This part holds a geared propeller drive together in a quadcopter's pod; 400,000 are needed a year. Datum: the propeller axis at the lower shell's mounting face. Two ball bearings, 6 mm outside and 2.5 mm wide, lie at 0 to 2.5 and 17.8 to 20.3 mm up. The warm motor, 8.5 mm across and 20 mm long, stands 9.98 mm inboard with its lower face 0.8 mm up; its shaft points down and its leads leave at the top. The lower shell offers a 1.44 mm hole 10.8 mm outboard, and two screw bosses 15.2 mm inboard and 4.3 mm to each side. The upper shell's underside, 8.6 mm up, opens 4.4 mm round the axis and on inboard for the motor, where it widens to 5.7 mm to each side, and has screws 4.7 mm outboard and 4.2 mm to each side. Above the motor there is room up to 21.8 mm. Lift is 0.7 N, and torque up to 11 mN m.

Gear mesh depends on the distance between motor and bearings, so one moulding holds all three. Glass-filled PBT takes up little water and keeps its size beside the warm motor.

A plate 1.2 mm thick carries a bearing tube and a motor sleeve. A 1.3 mm peg and two screws fix it below, and two posts take the upper shell's screws.

Moulded bores vary, so each bearing seat is 6.06 mm wide, clear of the ring, and six crush ribs on a 5.93 mm circle do the gripping. In the lower seat they sit between the weld lines, which would split first. In the upper seat two of the six would then stand straight above the tube's windows, where the melt joins again, so that seat's ribs are turned by 30 degrees from the lower seat's: the nearest stand 30 degrees to each side of those lines. Each bearing also rests against a shoulder.

The motor stands on ledges between four crush ribs, and two hooks catch its rim by 0.35 mm. The hooks taper by 3.5 degrees a side to 2.6 mm at the barbs, so the mould's halves shut on a slope. Two slides form the tube's neck.

The part in build123d (millimetres):

```python
"""Motor carrier. Glass-filled PBT: it neither swells nor grows away from the warm motor and the bearings.

The mounting face lies at z = 18; x runs outboard from the propeller axis.
"""

import math
from build123d import *

SEAM = 18
WALL = 1.0
DRAFT, LEAD_IN = 1.0, 0.3
SHUT_OFF = 3.5  # lean of the faces along which one half of a mould shuts on the other
ON_END = (Align.CENTER, Align.CENTER, Align.MIN)
DISH_Z = 27.6
DISH_SCREWS = [(4.7, 4.2), (4.7, -4.2)]
MODULE = 0.35
PINION_TEETH = 9
WHEEL_TEETH = 48
MOTOR_X = -MODULE * (PINION_TEETH + WHEEL_TEETH) / 2
MOTOR_D = 8.5
MOTOR_L = 20
MOTOR_Z = 18.8
BEARING_D = 6
BEARING_W = 2.5
RIB_PRESS = 0.09
SEAT_BORE = BEARING_D + 0.06  # clear of the ring, as the glass-filled carrier has weld lines through its seats
SEAT_RIBS, SEAT_RIB_R, SEAT_RIB_L, BEARING_PRESS = 6, 0.1, 1.6, 0.07  # crush ribs grip the ring, and end short of the seat's thin mouth
PLATE_TOP, TUBE_D, COLLAR_D, COLLAR_Z, TUBE_TOP, SLEEVE_D, SLEEVE_TOP = 19.2, 6.8, 8.2, 35, 38.3, 10.4, 31
PLATE = [(11.9, 1.2), (6, 6.1), (-3, 6.9), (-16.4, 6.1), (-17.2, 5)]
PLATE_SCREWS, PLATE_PEG_X, PEG_D = [(-15.2, 4.3), (-15.2, -4.3)], 10.8, 1.3
WINDOW = (-1.3, 1.3, 22, 34)
HOOK_W, HOOK_BACK, BARB_Z = 2.6, 5.2, MOTOR_Z + MOTOR_L + 0.05  # the hooks' width at their barbs
CRUSH_R, CRUSH_L = 0.3, 9
SMALL = (1.4, 2.7, 1.16, 1.1, 1.6)
FILLED_PILOT = 1.25


def inset(points, by):
    """An anticlockwise polygon with its sides moved inward, all alike or each by its own distance."""
    by = by if isinstance(by, list) else [by] * len(points)
    normals = [((a[1] - b[1]) / math.dist(a, b), (b[0] - a[0]) / math.dist(a, b)) for a, b in zip(points, points[1:] + points[:1])]
    moved = []
    for k, (x, y) in enumerate(points):
        (ax, ay), (bx, b_y), p, q = normals[k - 1], normals[k], by[k - 1], by[k]
        turn = ax * b_y - ay * bx
        moved.append((x + ax * p, y + ay * p) if abs(turn) < 1e-6 else (x + (p * b_y - q * ay) / turn, y + (ax * q - bx * p) / turn))
    return moved


def anticlockwise(points):
    return list(points) if sum(a[0] * b[1] - a[1] * b[0] for a, b in zip(points, [*points[1:], points[0]])) > 0 else list(points)[::-1]


def both_sides(half):
    """A whole outline from its right half, given from front to rear."""
    return [*half, *[(-x, y) for x, y in half[::-1]]]


def oblong(x0, x1, y0, y1):
    return [(x0, y0), (x1, y0), (x1, y1), (x0, y1)]


def contour(points, z, runs):
    """A level outline; runs says how many steps each line or spline takes."""
    ring, edges, k = [Vector(x, y, z) for x, y in [*points, points[0]]], [], 0
    for run in runs:
        edges.append(Edge.make_line(ring[k], ring[k + 1]) if run == 1 else Edge.make_spline(ring[k:k + run + 1]))
        k += run
    return Wire(edges)


def block(points, z0, z1, draft=DRAFT, runs=None):
    """A prism that has this outline at z0 and narrows toward z1 by the draft."""
    points = anticlockwise(points)
    ends = ((points, z0), (inset(points, abs(z1 - z0) * math.tan(math.radians(draft))), z1))
    return Solid.make_loft([contour(p, z, runs or [1] * len(points)) for p, z in ends], ruled=True)


def post(x, y, d, z0, z1, draft=0.6):
    """A round boss or core pin, d across at its free end z0, that widens toward its root z1."""
    root = d / 2 + abs(z1 - z0) * math.tan(math.radians(draft))
    plane = Plane((x, y, z0), x_dir=(0.6, 0.8, 0), z_dir=(0, 0, z1 - z0))
    return Solid.make_cone(d / 2, root, abs(z1 - z0), plane) if draft else Solid.make_cylinder(d / 2, abs(z1 - z0), plane)


def peg(x, y, d, tip, root):
    """A straight pin with a lead-in at its tip."""
    neck = tip + math.copysign(LEAD_IN, root - tip)
    return post(x, y, d - 2 * LEAD_IN, tip, neck, 45) + post(x, y, d, neck, root, 0)


def across(profile, half, axis="y"):
    """A side profile drawn through, half to each side along x or y."""
    corners = [(a, -half, z) if axis == "y" else (-half, a, z) for a, z in profile]
    return Solid.extrude(Face(Wire.make_polygon(corners)), (0, 2 * half, 0) if axis == "y" else (2 * half, 0, 0))


def tube_core():
    """The room in the bearing tube, from the lower seat up to the shoulder of the upper one."""
    return post(0, 0, SEAT_BORE, SEAM + BEARING_W, SEAM - 0.5, 0) + post(0, 0, 4.85, TUBE_TOP - BEARING_W, SEAM)


def hook_wedge(reach, top, foot, margin=0.0):
    """A wedge across the motor's seat, as wide as the tapered hooks and this margin."""
    side = [(HOOK_W / 2 + margin + (BARB_Z - z) * math.tan(math.radians(SHUT_OFF)), z) for z in (SEAM - 1, BARB_Z + 1)]
    return (across(both_sides(side), MOTOR_D) & bar(-MOTOR_D, MOTOR_D, -reach, reach, top, foot)).moved(Pos(MOTOR_X, 0, 0))


def hook_core():
    """The slot across the motor's seat, up to the hooks' barbs."""
    return hook_wedge(MOTOR_D / 2 + 0.11, BARB_Z, SEAM - 0.5)


def bar(x0, x1, y0, y1, free, root, draft=0.6):
    """A rib or core blade that has this outline at its free end and widens toward its root."""
    return block(oblong(x0, x1, y0, y1), free, root, -draft)


dish = DISH_Z - WALL
with BuildPart() as carrier:
    add(block([*PLATE, *[(x, -y) for x, y in PLATE[::-1]]], SEAM, PLATE_TOP))
    with BuildSketch(Plane.XZ):  # bearing tube, necked under its collar
        Polygon((0, SEAM), (COLLAR_D / 2 + 0.1, SEAM), (COLLAR_D / 2, dish), (TUBE_D / 2, dish + 0.8), (TUBE_D / 2, COLLAR_Z - 0.1), (COLLAR_D / 2, COLLAR_Z),
                (COLLAR_D / 2 - 0.04, TUBE_TOP - 0.3), (COLLAR_D / 2 - 0.3, TUBE_TOP), (0, TUBE_TOP), align=None)
    revolve(axis=Axis.Z)
    add(post(MOTOR_X, 0, SLEEVE_D, SLEEVE_TOP, SEAM + 0.5))
    add(bar(MOTOR_X / 2 - 1.6, MOTOR_X / 2 + 2, -1.9, 1.9, dish, SEAM + 0.5))
    for x, y in DISH_SCREWS:
        add([post(x, y, 2.9, dish, SEAM + 0.5), block([(0.4 * x - 0.7, 0.4 * y + math.copysign(0.8, y)), (0.4 * x + 0.7, 0.4 * y - math.copysign(0.8, y)),
                                                       (x + 0.7, y - math.copysign(0.8, y)), (x - 0.7, y + math.copysign(0.8, y))], dish, SEAM + 0.5, -0.6)])
    add(hook_wedge(HOOK_BACK, BARB_Z + 0.75, SEAM + 0.5))
    add(hook_wedge(HOOK_BACK + 0.2, SLEEVE_TOP, SEAM + 0.5, margin=0.8))  # keeps the sleeve whole round the hooks' slot
    add(peg(PLATE_PEG_X, 0, PEG_D, SEAM - 2, SEAM))
    # The motor stands on two ledges; four crush ribs centre it and take its torque.
    add(post(MOTOR_X, 0, MOTOR_D + 0.02, MOTOR_Z, SLEEVE_TOP + 0.5, 0.65), mode=Mode.SUBTRACT)
    with Locations((MOTOR_X, 0, MOTOR_Z)), PolarLocations((MOTOR_D - RIB_PRESS) / 2 + CRUSH_R, 4, 45):
        Cylinder(CRUSH_R, CRUSH_L, align=ON_END)
        with Locations((0, 0, CRUSH_L)):
            Cone(CRUSH_R, 0.05, 1, align=ON_END)
    add(hook_core(), mode=Mode.SUBTRACT)
    barb = MOTOR_D / 2 - 0.35
    add(across(both_sides([(barb, BARB_Z - 1), (barb, BARB_Z + 0.25), (MOTOR_D / 2 + 0.18, BARB_Z + 0.8)]), 3, "x").moved(Pos(MOTOR_X, 0, 0)), mode=Mode.SUBTRACT)
    add(bar(MOTOR_X - 6, MOTOR_X - 3, -1.2, 1.2, MOTOR_Z + 4, SLEEVE_TOP + 1), mode=Mode.SUBTRACT)  # way for the leads
    add([tube_core(), post(0, 0, SEAT_BORE, TUBE_TOP - BEARING_W, TUBE_TOP, 0)], mode=Mode.SUBTRACT)
    # The upper seat's ribs are turned by half a step, as the melt joins again straight above the tube's windows
    shoulders = [Pos(0, 0, SEAM + BEARING_W) * Rot(180, 0, 0), Pos(0, 0, TUBE_TOP - BEARING_W) * Rot(0, 0, 180 / SEAT_RIBS)]
    with Locations(*shoulders), PolarLocations((BEARING_D - BEARING_PRESS) / 2 + SEAT_RIB_R, SEAT_RIBS, 180 / SEAT_RIBS):  # between the weld lines
        Cylinder(SEAT_RIB_R, SEAT_RIB_L, align=ON_END)
        with Locations((0, 0, SEAT_RIB_L)):
            Cone(SEAT_RIB_R, 0.02, LEAD_IN, align=ON_END)
    for z, way in ((SEAM, 1), (TUBE_TOP, -1)):
        add(post(0, 0, BEARING_D - 0.3, z + way * 0.45, z - way * 0.05, 37), mode=Mode.SUBTRACT)
    add(across(oblong(*WINDOW), 4.4), mode=Mode.SUBTRACT)
    add([post(x, y, FILLED_PILOT - 0.1, dish - 4.7, dish, 0.7) for x, y in DISH_SCREWS], mode=Mode.SUBTRACT)
    add([post(x, y, SMALL[4], SEAM, PLATE_TOP, 0) for x, y in PLATE_SCREWS], mode=Mode.SUBTRACT)

result = carrier.part
```
